Design the outer heat shield for the blunt end of a crew capsule returning from low orbit. It is used once, then dropped before landing.

Datum is the plane where the dish's rounded edge meets its rim. The shield covers a metal dish whose outside has a 3974 mm dome radius, a 64 mm edge radius and a 1206 mm rim radius. Shield and a poured insulating layer share 26 mm between them. The rim runs back toward a sealing strip that begins 40 mm behind the datum.

Six release bolts with 18 mm heads enter radially, 21 mm behind the datum, at 30 degrees and every 60 from there. A phenolic plug, 19.9 mm across and 12.5 mm long, is then glued in over each head, flush with the outside. Two 20 mm air vents lie at the same level, at 84 and 96 degrees.

At launch, 147 kN passes through the rounded edge on a 40 mm wide ring pad at about 45 degrees. Two a year.

The surface has to char slowly and stay in one piece, so I use phenolic, pressed in a heated mould. A single piece has no joints for hot gas to enter. The mould is large for two a year; that is the price of having no seams.

Half of the 26 mm goes to the shield and half to the insulation behind it. The outside then has a 4000 mm dome, a 90 mm edge radius and a 1232 mm rim. The rim widens by 0.5 mm over its 40 mm, so the piece leaves the mould.

The ring pad's area seen along the axis is about 195,000 mm², so the launch load presses with 0.75 MPa.

Six 20 mm holes let the bolt heads through and take the plugs that keep hot gas off them, and two more serve the vents. All are drilled after pressing, as they lie across the mould's stroke. How fast 13 mm chars has still to be tested.

The part in FreeCAD (millimetres):

```python
"""Base shield, drawn pole down with z = 0 at the datum. The brief's angles run from +x toward -y here, so the vents lie on the -y side."""

import math
import FreeCAD as App
import Part
from FreeCAD import Vector

FACET = 2  # default chord in degrees; this shield's dome takes 1 and its rounded edge about 6
SPIGOT_Z = 2310
SHIELD_R, SHIELD_Z, KNUCKLE_R, SHIELD_DOME, SHIELD_BOLTS = 1232, 2352, 90, 4000, 6
SHIELD_T = 13
SHIELD_SEAL_T = 2
LEE_VENT_AZ = (84, 96)
LEE_VENT_D = 20


def sin(a):
    return math.sin(math.radians(a))


def cos(a):
    return math.cos(math.radians(a))


def asin(x):
    return math.degrees(math.asin(x))


def bow(r0, z0, radius, a0, a1, step=FACET):
    """Points (r, z) of a meridian's arc about (r0, z0); angle 0 is its lowest point."""
    n = max(1, round(abs(a1 - a0) / step))
    return [(r0 + radius * sin(a), z0 - radius * cos(a)) for a in (a0 + (a1 - a0) * k / n for k in range(n + 1))]


def section(points):
    corners = [Vector(r, 0, z) for r, z in points]
    return Part.Face(Part.makePolygon(corners + corners[:1]))


def on_wall(az, r, z):
    """A place on the shield's wall: its point and the way outward."""
    out = Vector(cos(az), -sin(az), 0)
    return out * r + Vector(0, 0, z), out


def bores(places, d, depth):
    """Holes that run inward from 1 mm outside each place."""
    return [Part.makeCylinder(d / 2, depth, point + out, out * -1) for point, out in places]


LOCK_Z = (SPIGOT_Z + SHIELD_Z) / 2


def shield_line(t, short=SHIELD_SEAL_T):
    """The base shield's meridian t under its skin, pole lowest; z = 0 is where its knuckle ends."""
    hub = SHIELD_R - KNUCKLE_R
    a = asin(hub / (SHIELD_DOME - KNUCKLE_R))
    return bow(0, (SHIELD_DOME - KNUCKLE_R) * cos(a), SHIELD_DOME - t, 0, a, 1) + bow(hub, 0, KNUCKLE_R - t, a, 90, 6)[1:] + [(SHIELD_R - t + 0.5, SHIELD_Z - SPIGOT_Z - short)]


HEAD_WAY = 20
SHIELD_HOLES = [on_wall(360 * (k + 0.5) / SHIELD_BOLTS, SHIELD_R, SHIELD_Z - LOCK_Z) for k in range(SHIELD_BOLTS)]
LEE_VENTS = [on_wall(az, SHIELD_R, SHIELD_Z - LOCK_Z) for az in LEE_VENT_AZ]  # the room under the shield breathes on the lee side, so no air holds it on

shield = section(shield_line(SHIELD_T) + shield_line(0)[::-1]).revolve(Vector(0, 0, 0), Vector(0, 0, 1), 360)
shield = shield.cut(bores(SHIELD_HOLES, HEAD_WAY, 20) + bores(LEE_VENTS, LEE_VENT_D, 20))

result = shield
Part.show(result)
```
